- Job: separate the 13.56 MHz, 2,500 W section of a generator from the display electronics in front of it, while cooling air passes forward through the barrier.
- It closes the front of a space under a 16 mm aluminium plate. Datum: middle of the plate's front edge, in width and height.
- The plate's edge has four M4 threads at mid-thickness, 50 and 150 mm either side of the middle.
- Side walls are 417 mm apart. The bottom cover's inner face is 83.9 mm below the datum.
- Air enters this space through 256 holes of 4 mm in the rear panel; the screen must not throttle it further.
- Above the plate's upper face the space belongs to the air path. In front, 20 mm is free.
- No cable crosses here, and the only load is the air's slight pressure.
- Yearly need: 600. Air enters the unit at 5 to 40 °C.

The plate's edge is thick enough to take screws, so the screen needs no flange. It is a flat 2 mm sheet of 5052 aluminium, laser cut. A chromate coat keeps its contact with the plate conductive.

It measures 416 x 91.5 mm. The top is flush with the plate's upper face and so leaves the air path open. There is 0.5 mm at each side and 0.4 mm above the bottom cover, enough for the sheet to go in freely. The slits at the bottom and the sides join into the longest opening. Below the plate it measures 416 + 2 × 75.5 = 567 mm, which is 2.6% of the 22 m wavelength and still far short of the half wavelength at which a slit radiates freely.

Air passes through 48 x 8 holes of 4 mm, starting just below the plate. Together they open 384 × 12.6 = 4,800 mm², half as much again as the inlet's 3,200 mm². Many small holes give this area without one large opening for the RF.

The pattern is symmetrical about the middle, so either face can go forward.

CAD program (CadQuery, mm):

```python
"""RF screen."""

import cadquery as cq

BODY_W = 424.5
SHEET = 2
COVER_T = 1.5
COVER_PLAY = 0.25
PAN_W = BODY_W - 2 * (COVER_T + COVER_PLAY + SHEET)
VENT_D = 4
VENT_PITCH = 6.35
CLEAR = {3: 3.4, 4: 4.5, 5: 5.5}
PLATE_T = 16
SHIELD, SHIELD_SCREW_X, SHIELD_VENT_AT, SHIELD_VENTS = (PAN_W - 1, 91.5), (-150, -50, 50, 150), (0, -34), (48, 8)
SHIELD_HOLES = [(x, 0) for x in SHIELD_SCREW_X]

result = (
    cq.Workplane("XY")
    .center(0, (PLATE_T - SHIELD[1]) / 2)
    .box(*SHIELD, SHEET, centered=(True, True, False))
    .faces(">Z")
    .workplane(origin=(0, 0, SHEET))
    .pushPoints(SHIELD_HOLES)
    .hole(CLEAR[4])
    .faces(">Z")
    .workplane(origin=(*SHIELD_VENT_AT, SHEET))
    .rarray(VENT_PITCH, VENT_PITCH, *SHIELD_VENTS)
    .hole(VENT_D)
)
```
